- Keeps a flanged bush in the end of a linear motor, and is what the shaft's end cap lands on if the shaft overruns.
- Datum: the motor's end face.
- A recess 48.2 mm in diameter and 1 mm deep takes the part. In its floor are two M2.5 threads, 41 mm apart across the axis.
- The bush's flange, 34.6 mm outside, lies level with the recess floor.
- Shaft: 30 mm, filled with strong magnets; must pass without touching, and without driving a current round the part, which would brake it.
- Cap: its flat rim reaches out to 34.4 mm diameter and presses with up to 643 N, the motor's peak force. The part only keeps the shaft from sliding out; a runaway at speed hits harder, and the machine's own buffers must catch it.
- A mounting block with a 51 mm opening ends 3 mm in front of the datum; the part must stay behind that and come out through the opening.
- Outdoor-grade wash-down, 600 a year.

A flat ring does both jobs. I part it from 6061-T6 tube, drill and countersink it, and anodise it.

The outside is 48 mm, so the recess centres it and it passes the 51 mm opening. The 32.5 mm bore clears the shaft by 1.25 mm all round, yet covers about 1 mm of the bush's flange.

The cap's rim then lands on the band from 32.5 to 34.4 mm, about 100 mm². At 643 N that is 6.4 MPa, harmless to the aluminium.

At 2 mm thick, the ring stands 1 mm proud of the end face and 2 mm inside the block's front. The thickness also takes the countersunk M2.5 heads, so they lie flush. A 1 mm slit cuts the ring 15 mm off its middle, so that the passing magnets drive no current round it.

CAD program (FreeCAD, mm):

```python
"""Bush retainer. Outer face at z = 0."""

import FreeCAD as App
import Part
from FreeCAD import Vector

BREAK = 0.3
SMALL_HOLE = 2.9
SMALL_SINK = 5.6
RETAINER_D, RETAINER_ID, RETAINER_T, RETAINER_SCREWS = 48, 32.5, 2, 41
SLIT_AT, SLIT_W = -15, 1

base = Vector(0, 0, -RETAINER_T)
ring = Part.makeCylinder(RETAINER_D / 2, RETAINER_T, base)
ring = ring.cut(Part.makeCylinder(RETAINER_ID / 2, RETAINER_T, base))
rim = [
    e
    for e in ring.Edges
    if isinstance(e.Curve, Part.Circle)
    and abs(e.Curve.Radius - RETAINER_D / 2) < 1e-6
    and abs(e.Curve.Center.z) < 1e-6
]
ring = ring.makeChamfer(BREAK, rim)

down = Vector(0, 0, -1)
for x in (-RETAINER_SCREWS / 2, RETAINER_SCREWS / 2):
    at = Vector(x, 0, 0)
    ring = ring.cut(Part.makeCylinder(SMALL_HOLE / 2, RETAINER_T, at, down))
    ring = ring.cut(Part.makeCone(SMALL_SINK / 2, 0, SMALL_SINK / 2, at, down))

slit = Part.makeBox(SLIT_W, RETAINER_D, RETAINER_T, Vector(SLIT_AT - SLIT_W / 2, 0, -RETAINER_T))
ring = ring.cut(slit)

result = ring
Part.show(result)
```
